For a small door we need the member that turns on two fixed pivots.

Datum: the hinge axis, with the middle of the hinge as zero.
- The hinge blocks' inner faces lie at +77.65 and -77.65 mm. A 0.8 mm nylon washer goes at each end.
- A 4 mm pin comes down from the upper block to +66.35 mm. Another comes up from the lower block to -67 mm; its shoulder carries the door at -77 mm, under the washer.
- The door's leaf is a stainless 304 sheet. Its flat web runs parallel to the axis, 4.76 mm from it, and offers 11 mm of flat width.

The door weighs 3 kg, with its centre 151 mm from the axis. A user may also lean on the handle with 50 N, 305 mm out. Pushing the open door against its stop with the same 50 N loads the two pins with about 1170 N together, square to the axis, as the stop bears only 13 mm aside of it. It is wiped with water and is in plain view. 300 a year.

The bar lies against a flat web and is welded to it, so a square section suits better than a round one. Bright 304 bar of 9.525 mm has its face 4.76 mm from the axis, just where the web is, and fits within the 11 mm flat.

It is sawn to 152.4 mm. With both washers in place that leaves 0.65 mm below the upper block for adjusting the door's height.

Each end has a reamed 4.1 mm hole, 12 mm deep. The pins enter by 10.5 mm at most, with the door at its highest, so they never bottom and the door rests on the lower shoulder. About 2.7 mm of steel surrounds each hole.

Door and user together give 30 x 0.151 + 50 x 0.305 = 19.8 N m. Over 143 mm between the pins' middles that is 138 N on each. The stop is worse: 50 x 305 / 13 = 1170 N, so 585 N on each pin, or 16 MPa on 4 x 9.2 mm, which is still little for this steel.

The bar is polished together with the leaf.

The part in OpenSCAD (millimetres):

```openscad
// Hinge bar.

$fn = 96;

SLIP_FIT = 0.1;
LEAF_H = 152.4;
HINGE_BAR = 9.525;
PIVOT_D = 4;
PIVOT_HOLE = PIVOT_D + SLIP_FIT;
PIVOT_DEPTH = 12;
eps = 0.01;

module pivot_bore() {
    translate([0, 0, LEAF_H / 2 - PIVOT_DEPTH])
        cylinder(d = PIVOT_HOLE, h = PIVOT_DEPTH + eps);
}

difference() {
    cube([HINGE_BAR, HINGE_BAR, LEAF_H], center = true);
    for (s = [0, 1])
        mirror([0, 0, s])
            pivot_bore();
}
```
